Six air valves for a robot's gripper sit on one manifold, which hangs on the robot's welded stand. Design the piece between manifold and stand.

- Manifold: 164 × 74 mm and 26 mm deep, about 1.2 kg with its valves. Four M6 × 35 screws pass through it at (±73, ±28) from its centre.
- Stand: the flat outer faces of a square post and a rail, both mild steel tube with 8 mm walls. They meet 7 mm to the right of the manifold's centre, so the piece lies across both. A weld joins them there, and the long edges of both tubes are rounded to 12 mm.
- The stand's top plate lies on post and rail, 41 mm above the manifold's centre, and juts out 5 mm past their faces.
- The tubes must not be drilled.
- It is joined to the stand before painting.
- Hoses and a cable tug at the manifold as they are plugged in.
- Quantity: 2,000 a year.

With drilling ruled out, the threads have to be in a piece of their own that is welded on. S235 matches the tubes and welds to both.

The screws are 35 mm long and the manifold takes 26, so 9 mm is left. A plate 10 mm thick gives them all of that as thread, 1.5 times their diameter, and keeps their tips 1 mm off the tube. The four M6 holes can therefore be tapped right through, which is quicker than blind tapping and leaves no chips behind.

The outline follows the manifold, 164 × 74 mm with 4 mm corners. The whole block is backed and no edge sticks out to catch a hose. The blank is laser-cut, tumbled to take off the burr, tapped, welded and, with plugs in its threads, painted with the stand.

The weld between post and rail is first ground flush where the plate covers it. The plate's top edge gets no weld: it lies only 4 mm below the stand's top plate, and over the rail it reaches 8 mm past the flat. Fillet welds down both sides and along the bottom, some 300 mm in all, hold it.

CAD program (CadQuery, mm):

```python
"""Valve pad."""

import cadquery as cq

VALVE_PAD_THICK, MANIFOLD = 10, (82, 37)
VALVE_BOLTS, BOLT_D = (73, 28), 6

result = (
    cq.Workplane("XY")
    .box(2 * MANIFOLD[0], 2 * MANIFOLD[1], VALVE_PAD_THICK, centered=(True, True, False))
    .edges("|Z")
    .fillet(4)
    .faces(">Z")
    .workplane(origin=(0, 0, VALVE_PAD_THICK))
    .rarray(2 * VALVE_BOLTS[0], 2 * VALVE_BOLTS[1], 2, 2)
    .hole(BOLT_D)
)
```
